Where a robot's left thigh meets its hip, a dark liner closes the gap between moving covers; 500 a year. From the hip pitch axis in the thigh's middle plane (x outward, y backward, z up), the white thigh covers stop at about x 34; below the axis their edge curves inward, to about z −111 on the leg's inner side. The hip's own cover is a drum of 131 mm diameter round the axis, inboard of x −21, with a neck 106 mm wide rising from it. The thigh swings 110° forward and 30° back beneath it. With the thigh straight down, the hip's bracket lies over the liner: its underside is at z 68, and M5 screw heads stand 5 mm below it at x −19, y ±27; from x −9 out to its edge at x 8 it is recessed to z 73 between y ±22.5. Inside the liner sit a 120 mm drive and a crank that sweeps 67 mm from the axis, from pointing down and back to pointing up; its rod, 26 mm across at the eye, runs down behind. Two M3 spacers on the thigh frame's inner face, which is at x −19, end at x −64 (y −13, z −94) and x −67 (y 26, z −84). It carries no load.

The liner has to be a hood round the drive and a saddle under the hip drum at once. One PC-ABS moulding with a 2.5 mm wall, painted dark, gives both, and it opens along x.

Its rim reaches x 38, so it laps a few millimetres behind the white covers and no gap shows. Inboard of the thigh frame, everything above the saddle is cut away. The saddle passes a little over 2 mm below the drum. In front it falls to about z −80, because the hip's neck comes down there when the thigh is raised 110°. Behind it rises to about z −29, since the thigh goes back only 30°.

An opening at the upper rear frees the crank at the end of its sweep, and another at the lower rear lets the rod out. A small relief at the front passes a screw head of the hip's bracket when the thigh is raised. Two countersunk M3 screws hold the liner on its spacers.

The part in CadQuery (millimetres):

```python
"""Left thigh liner."""

import math
import cadquery as cq

BOTH = (1, -1)
LEAD = 0.5  # lead-in chamfer
CLEAR = {2: 2.4, 2.5: 2.9, 3: 3.4, 4: 4.5, 5: 5.5, 6: 6.6}
WALL = 2.5
SEAM = 0.5
LAND = 2.5
DRAFT = 1
SUNK_HEAD = 6.72
COUNTERSINK = 7
SHUT_DRAFT = 3  # degrees: of this liner's skin, and where the mould's steel shuts on steel
POST_D = 10
THIGH_GAP = 9
THIGH_INNER = -19
LINER_SEAM, LINER_SCREWS, LINER_STANDOFFS = 38, [(-13, -94), (26, -84)], (45, 48)
LINER_SADDLE = [(-100, -94, 0), (-52, -78, 30), (37, -62.5, 60), (95, -5, 0), (95, 100, 0), (-100, 100, 0)]  # in which the hip cover turns
CRANK_WAY, ROD_WAY = [(3, 90, 0), (3, 30, 10), (90, 34, 0), (90, 90, 0)], [(30, -92, 0), (30, -140, 0), (90, -140, 0), (90, -92, 0)]
BOLT_WAY = (-70, -35, -55, -39, 3)  # for a screw head of the hip's bracket, when the thigh is raised
LINER_SKIN = [(-122, -68.5, 66.5, -100, 0, 5, 5, -14), (-108, -70, 70, -102, 0, 5.4, 5, -14), (-92, -67, 73, -106, 0, 5.6, 5, -10), (-74, -54, 73, -112, 0, 6, 5, 0), (-54, -53, 73, -116, 0, 6, 5, 4),
              (-25, -63.5, 73.5, -116, 0, 6, 5, 4), (0, -67, 73.5, -116, 0, 6, 5, 4), (28, -61, 68.5, -116, 0, 6, 5, 4), (48, -47.5, 53, -116, 0, 6, 5, 2), (61, -29, 30, -116, 0, 6, 5, 0), (66.5, -11, 11, -116, 0, 6, 5, 0)]


def outline(corners):
    """A polygon of (y, z, corner radius)."""
    face = cq.Face.makeFromWires(cq.Wire.makePolygon([cq.Vector(0, y, z) for y, z, _ in corners], close=True))
    for y, z, radius in corners:
        if radius:
            corner = min(face.Vertices(), key=lambda p: (p.Center() - cq.Vector(0, y, z)).Length)
            face = face.fillet2D(radius, [corner])
    return face.outerWire()


def oblong(u0, u1, v0, v1, radius=0):
    return outline([(u0, v0, radius), (u1, v0, radius), (u1, v1, radius), (u0, v1, radius)])


def drafted(wire, start, end, angle=SHUT_DRAFT):
    """A pad along X that narrows from start to end."""
    far = wire.offset2D(-abs(end - start) * math.tan(math.radians(angle)), "intersection")[0]
    return cq.Solid.makeLoft([wire.translate(cq.Vector(start, 0, 0)), far.translate(cq.Vector(end, 0, 0))], True)


def even(rows, count):
    """Rows at even steps, on curves that pass through the given ones and never overshoot them."""
    steps = [math.hypot(b[0] - a[0], max(abs(v - u) for u, v in zip(a[1:5], b[1:5]))) for a, b in zip(rows, rows[1:])]
    rates = [[(v - u) / h for u, v in zip(a, b)] for a, b, h in zip(rows, rows[1:], steps)]
    slopes = [rates[0], *([2 * p * q / (p + q) if p * q > 0 else 0 for p, q in zip(a, b)] for a, b in zip(rates, rates[1:])), rates[-1]]
    run, out = [0], []
    for step in steps:
        run.append(run[-1] + step)
    for s in (run[-1] * i / (count - 1) for i in range(count)):
        k = min(sum(r <= s for r in run), len(steps)) - 1
        t, h = (s - run[k]) / steps[k], steps[k]
        out.append([(1 + 2 * t) * (1 - t) ** 2 * a + t * (1 - t) ** 2 * h * p + t * t * (3 - 2 * t) * b + t * t * (t - 1) * h * q
                    for a, b, p, q in zip(rows[k], rows[k + 1], slopes[k], slopes[k + 1])])
    return out


def inset_rows(rows, wall=0.0, shut=(False, False)):
    """Even rows, drawn in by a wall; they then run past an end that isn't shut."""
    stations, fine = even(rows, 2 * len(rows) + 4), even(rows, 900)
    if wall:
        z0, z1 = rows[0][0], rows[-1][0]
        low, high = z0 + (wall if shut[0] else -LEAD), z1 - (wall if shut[1] else -LEAD)
        for row in stations:
            row[0] = low + (row[0] - z0) * (high - low) / (z1 - z0)
            near = [(f, math.sqrt(max(wall**2 - (f[0] - row[0]) ** 2, 0))) for f in fine if abs(f[0] - row[0]) <= wall + 1e-6]
            row[1:5] = [way * max(way * f[i] + inset for f, inset in near) for i, way in zip(range(1, 5), BOTH * 2)]
    return stations


def arch(row, foot, tilt=0, count=16):
    """One row as an arch that stands on the seam, and leans in from it by the draft."""
    z, *ends, crown = *row[:3], row[7]
    depth, full = -row[3] - foot, row[5]
    lean, points = depth * math.tan(math.radians(SHUT_DRAFT)), []
    for k in range(count + 1):
        u, v = math.cos(math.pi * k / count), math.sin(math.pi * k / count)
        r = (abs(u) ** full + abs(v) ** full) ** (-1 / full)
        along = crown + (abs(ends[u > 0] - crown) - lean * r * v) * r * u
        points.append(cq.Vector(-(foot + depth * r * v), along, z + tilt * lean * r * v))
    ways = [cq.Vector(-s * depth, -lean, s * tilt * lean) * (math.pi / count) for s in BOTH]
    return cq.Edge.makeSpline(points, tangents=ways, parameters=list(range(count + 1)), scale=False)


def half_skin(rows, wall=0.0, shut=(False, False)):
    """The solid on one side of the seam; a shut end has draft. With a wall: the room inside it, which reaches past the seam."""
    stations = inset_rows(rows, wall, shut)
    fade = [max(1 - k / 4, 0) for k in range(len(stations))]
    tilts = [shut[0] * low - shut[1] * high for low, high in zip(fade, fade[::-1])]
    arches = [arch(row, -LEAD if wall else SEAM / 2, tilt) for row, tilt in zip(stations, tilts)]
    return cq.Solid.makeLoft([cq.Wire.assembleEdges([curve, cq.Edge.makeLine(curve.endPoint(), curve.startPoint())]) for curve in arches])


def land(at, length):
    """The flat inside a moulded shell that bears on a standoff; it has draft along y."""
    x, y, z = at[0] - length, at[1], at[2]
    ends = []
    for level in (y - math.copysign(POST_D / 2, y), math.copysign(150, y)):
        r = (level - y) * math.copysign(math.tan(math.radians(DRAFT)), y)
        low, high = z - POST_D / 2 - r, z + POST_D / 2 + r
        corners = [(x + r, low), (x - 30, low), (x - 30, high), (x + r, high)]
        ends.append(cq.Wire.makePolygon([cq.Vector(u, level, v) for u, v in corners], close=True))
    return cq.Solid.makeLoft(ends, True)


def countersink(at, spacer, length=2 * WALL):
    profile = [(0, -LAND - 1), (CLEAR[3], -LAND - 1), *((d, (d - SUNK_HEAD) / 2) for d in (CLEAR[3], COUNTERSINK)), (COUNTERSINK, length), (0, length)]
    hole = cq.Workplane("XZ").polyline([(d / 2, z) for d, z in profile]).close().revolve(360, (0, 0, 0), (0, 1, 0))
    plane = cq.Plane(origin=(at[0] - spacer - LAND, at[1], at[2]), xDir=(0, 0, 1), normal=(-1, 0, 0))
    return hole.val().moved(cq.Location(plane))


LINER_POSTS = [((THIGH_INNER, y, z), length) for (y, z), length in zip(LINER_SCREWS, LINER_STANDOFFS)]


def liner_skin(wall=0.0):
    return half_skin(LINER_SKIN, wall, (False, True)).translate(cq.Vector(LINER_SEAM, 0, 0))


def liner_form(wall=0.0):
    saddle = outline(LINER_SADDLE).translate(cq.Vector(0, 0.4 * wall, -wall))
    form = cq.Workplane(obj=liner_skin(wall)).cut(drafted(saddle, THIGH_INNER - SEAM, -90, -SHUT_DRAFT))
    if not wall:
        form = form.cut(drafted(outline(CRANK_WAY), THIGH_INNER - 1, LINER_SEAM))
        form = form.cut(drafted(oblong(*BOLT_WAY), THIGH_INNER + 5.5, -30, -SHUT_DRAFT))
    return form


def make_thigh_liner():
    """Fills the thigh shell's notch: round the knee drive, and under the hip cover."""
    room = liner_form(WALL)
    for at, length in LINER_POSTS:
        room = room.cut(land(at, length))
    liner = liner_form().cut(room)
    for at, length in LINER_POSTS:
        liner = liner.cut(countersink(at, length))
    return liner.cut(drafted(outline(ROD_WAY), -THIGH_GAP - 1, LINER_SEAM, -SHUT_DRAFT))


result = make_thigh_liner()
```
